- Joins one side of a small camera to an upright side plate, damps vibration and lets the pilot set the tilt by hand.
- The side plate is 3 mm thick and has a window 16 x 13 mm with 3 mm corners. The camera's pivot lies 3.5 mm forward of the window's centre.
- The gap between side plate and camera is 3 mm.
- Two M2 screws, 10 mm long, go through this part into threads 5 mm deep: one at the pivot, one 7 mm behind it. With the camera level the second stands 20° above the horizontal through the pivot.
- Tilt: from level to at least 35° up, with a stop at each end. Friction holds the setting.
- The part must not work out of the window in flight.
- -10 to +40 °C, 1,000 a year.

Soft material is needed for damping and for friction under the screw heads, so the insert is moulded in TPU.

A flange 21 by 20 mm fills the 3 mm gap. It is larger than the window all round, and the camera shuts it in. A spigot 3 mm high fills the window. It is 0.2 mm oversize on each side, so it grips, and a 0.8 mm chamfer starts it.

Together they are 6 mm thick, so a 10 mm screw goes 4 mm into the camera's 5 mm thread.

The pivot screw has a 2.2 mm hole. The second runs in an arc slot of the same width, whose end centres lie 38.4° apart. The screw's 0.1 mm of play at a 7 mm radius adds 0.8° at each end, which gives 40° between stops, from level upward. Tightening the screws squeezes the insert and locks the tilt.

Both sides of the camera use the same piece.

The part in CadQuery (millimetres):

```python
"""Camera insert. A soft pad between camera and side plate, tight in the plate's window and shut in by its flange; the arc slot ends the tilt.
The origin is the pivot, on the camera's face; x runs to the rear and z outward, through the side plate."""

import math

import cadquery as cq

PLATE_T = 3
POST_SHORT = 25
M2_CLEAR = 2.2
CAMERA_MOST = 40
CAMERA_W = 19
GUIDE_R = 7  # the second side screw runs in an arc about the first
INSERT_SPIGOT, INSERT_FLANGE, INSERT_GRIP = (16, 13, 3), (21, 20, 3), 0.2  # length, height, corner
INSERT_T = (POST_SHORT - CAMERA_W) / 2

flange = (
    cq.Workplane("XY")
    .center(GUIDE_R / 2, 0)
    .rect(INSERT_FLANGE[0], INSERT_FLANGE[1])
    .extrude(INSERT_T)
    .edges("|Z")
    .fillet(INSERT_FLANGE[2])
)
spigot = (
    cq.Workplane("XY", origin=(GUIDE_R / 2, 0, INSERT_T))
    .rect(INSERT_SPIGOT[0] + 2 * INSERT_GRIP, INSERT_SPIGOT[1] + 2 * INSERT_GRIP)
    .extrude(PLATE_T)
    .edges("|Z")
    .fillet(INSERT_SPIGOT[2] + INSERT_GRIP)
    .faces(">Z")
    .edges()
    .chamfer(0.8)
)

pivot = cq.Workplane("XY").circle(M2_CLEAR / 2).extrude(INSERT_T + PLATE_T)

half_angle = math.radians(CAMERA_MOST / 2 - 0.8)
c, s = math.cos(half_angle), math.sin(half_angle)
r_in, r_out = GUIDE_R - M2_CLEAR / 2, GUIDE_R + M2_CLEAR / 2
slot = (
    cq.Workplane("XY")
    .moveTo(r_in * c, -r_in * s)
    .threePointArc((r_in, 0), (r_in * c, r_in * s))
    .tangentArcPoint((r_out * c, r_out * s), relative=False)
    .threePointArc((r_out, 0), (r_out * c, -r_out * s))
    .tangentArcPoint((r_in * c, -r_in * s), relative=False)
    .close()
    .extrude(INSERT_T + PLATE_T)
)

result = flange.union(spigot).cut(pivot).cut(slot)
```
